In a servo motor, the rear bearing (6 x 17 x 6 mm) must not leave its seat when the shaft is pulled forward with 58.8 N, and this piece holds it there. Measured forward from the bearing's front face, on the shaft axis, the seat's boss is 25.6 mm across and stands 0.2 mm behind that face, the bearing may be 0.12 mm narrower than its nominal width, and its inner ring, 9.4 mm across, turns with an 8.2 mm shaft. Three M2 screws come through the boss from behind, on a 10.6 mm radius at 120 degrees; the surrounding room is 26.6 mm across and 2.3 mm deep, and 60,000 are needed a year.

A flat ring does the whole job. Because the boss lies 0.2 mm back, the ring still bears on the narrowest bearing with 0.08 mm to spare, and needs no step. For this the seat's depth, 5.8 mm, must be held within 0.05 mm: a general tolerance of 0.1 mm would use up the 0.08 mm.

Its bore is 14.6 mm, so it touches the outer ring alone and stays 3.2 mm clear of the shaft all round. The outside is 25.6 mm, like the boss, and leaves 0.5 mm to the room's wall.

The screws arrive from behind, where a nut in front could not be held, so the ring itself carries the three M2 threads. That sets its thickness: 2 mm gives five turns of thread, and leaves 0.3 mm in front. The shaft's pull comes to about 20 N on each screw, but tightening to 0.12 N m already pulls with about 300 N; the five turns strip only above 1000 N. It is blanked from DC01 sheet, tapped, tumbled and zinc plated.

The part in build123d (millimetres):

```python
"""Bearing retainer. It bears on the outer ring alone, and stays clear of the bracket's boss however narrow the bearing."""

from math import cos, radians, sin
from build123d import *

RETAINER_D, RETAINER_BORE, RETAINER_T, RETAINER_R, RETAINER_ANGLE = 25.6, 14.6, 2, 10.6, 90


def polar(r, angle):
    return r * cos(radians(angle)), r * sin(radians(angle))


RETAINER_SCREWS = [polar(RETAINER_R, RETAINER_ANGLE + turn) for turn in (0, 120, 240)]


def annulus(outside, bore, z=0):
    with BuildSketch(Plane.XY.offset(z)) as sketch:
        Circle(outside / 2)
        Circle(bore / 2, mode=Mode.SUBTRACT)
    return sketch.sketch


with BuildPart() as retainer:
    extrude(annulus(RETAINER_D, RETAINER_BORE), RETAINER_T)
    with Locations(RETAINER_SCREWS):
        Hole(2 / 2)

result = retainer.part
```
